The stator of a small servo motor has twelve teeth that carry ready-wound coils. This is one sheet of the toothed inner part.

- The stack is 40 mm long, and its sheets must hold together and be insulated from each other.
- The rotor is 28.0 mm across and needs 0.5 mm of air all round.
- Coil formers slide on from outside. Their openings are 4.0 mm wide, and they occupy radii from 15.9 to 24.0 mm.
- A yoke is then pressed over the teeth; its slots are 3.8 mm wide with floors at radius 25.17 mm.
- All twelve teeth must stay in position while the coils go on.
- Flux alternates at 270 Hz.
- 2,000 motors a year.

At 270 Hz thin sheet keeps the iron loss down, so I take 0.5 mm M400-50A, eighty sheets to a stack and 160,000 a year. That number pays for a stamping die. The strip carries bonding varnish, which insulates the sheets and glues the stack when baked.

The bore is 29 mm for the air gap. Teeth are 3.8 mm wide, 0.1 mm a side free in the formers, with parallel flanks so that a coil slides straight on. They end at 25.2 mm, 0.03 mm beyond the yoke's slot floors, which makes a press fit and a closed path for the flux.

At the bore, each tooth widens to a 5.4 mm shoe that stops the former. Bridges 0.5 mm thick join the shoes, so the star is one piece and its teeth can't shift. They leak some flux from tooth to tooth; being thin, they saturate and limit it.

The part in CadQuery (millimetres):

```python
"""Star lamination."""

import math
import cadquery as cq


def polar(r, angle):
    return (r * math.cos(math.radians(angle)), r * math.sin(math.radians(angle)))


stator_bore = 29
lamination_t = 0.5
slots = 12
tooth_w, tooth_end, shoe_r, shoe_w, bridge_r, bridge_angle = 3.8, 25.2, 15.7, 5.4, 15, 13


def turned_by(points, angle):
    c, s = polar(1, angle)
    return [(x * c - y * s, x * s + y * c) for x, y in points]


def all_round(half):
    """A tooth's half outline, from the slot's middle to the tooth's, mirrored and repeated for each slot."""
    whole = [*[(x, -y) for x, y in half], *half[::-1]]
    return [p for k in range(slots) for p in turned_by(whole, 360 * k / slots)]


star_outline = all_round([polar(bridge_r, bridge_angle), (shoe_r, shoe_w / 2), (shoe_r, tooth_w / 2), (tooth_end, tooth_w / 2)])

lamination = (
    cq.Workplane("XY")
    .circle(stator_bore / 2)
    .polyline(star_outline)
    .close()
    .extrude(lamination_t)
)

result = lamination
```
